On a soldering robot, the point where solder wire meets the tip is trimmed by finger. Your part is the screw that does it.

It enters the edge of an aluminium block 8 mm thick, through an M3 thread about 6 mm long. Take the face of that edge as zero. Inside, 7 mm deep, lies the side of a 3 mm steel pin, which the screw pushes. The pin belongs to a rocker, and a spring holds it against the screw with about 3.6 N. From the middle setting the pin must move 0.6 mm either way.

A second adjusting screw, 6 mm across, runs parallel 15 mm away, and fingers must fit between. The iron is off while anyone adjusts, but the area stays warm and gets flux on it. One per robot, 200 robots a year.

A fine feel matters more than strength, since the load is only 3.6 N. The M3 thread moves 0.5 mm a turn, so the 0.6 mm each way takes about one and a quarter turns.

The shank is 9 mm long. In the middle setting its end touches the pin 7 mm deep and the collar stands 2 mm off the block; screwed fully in, 1.4 mm is still left, so the collar never stops the adjustment. The thread covers the first 8 mm, and the end is chamfered.

The head is 6 mm across, which leaves 9 mm between the two screws, and 17 mm long, so that fingers can hold it clear of the block. A 3 mm neck divides it. A smooth head would be poor grip for fingers with flux on them, so the drawing calls for a diamond knurl of 0.5 mm pitch on both thick parts of the head, 6 mm across when finished. Rolling the knurl raises the metal, so the head is first turned to about 5.7 mm, and it is knurled before the neck is cut, while it is still stiff. The model shows only the knurl's outside, as plain cylinders.

Stainless 303 turns easily and resists flux. Bar stock, two chuckings.

The model, in CadQuery:

```python
"""Thumbscrew. z = 0 is the end that pushes the pin, and z runs out toward the head; in the middle setting the block's face lies at z = 7."""

import cadquery as cq


def turned(profile):
    """Revolves (diameter, z) corners about z."""
    return cq.Workplane("XZ").polyline([(d / 2, z) for d, z in profile]).close().revolve(360, (0, 0), (0, 1))


AIM_SHANK = 9
THUMB_D, THUMB_NECK, THUMB_L = 6, (4.5, 8.5), 17  # from the collar's face; THUMB_D is over the diamond knurl, pitch 0.5, which is left off here
shank = AIM_SHANK

near, far, top = (shank + z for z in (*THUMB_NECK, THUMB_L))
result = turned([(0, 0), (2.4, 0), (3, 0.3), (3, shank), (THUMB_D, shank), (THUMB_D, near), (3, near), (3, far), (THUMB_D, far), (THUMB_D, top - 0.4), (THUMB_D - 0.8, top), (0, top)])
```
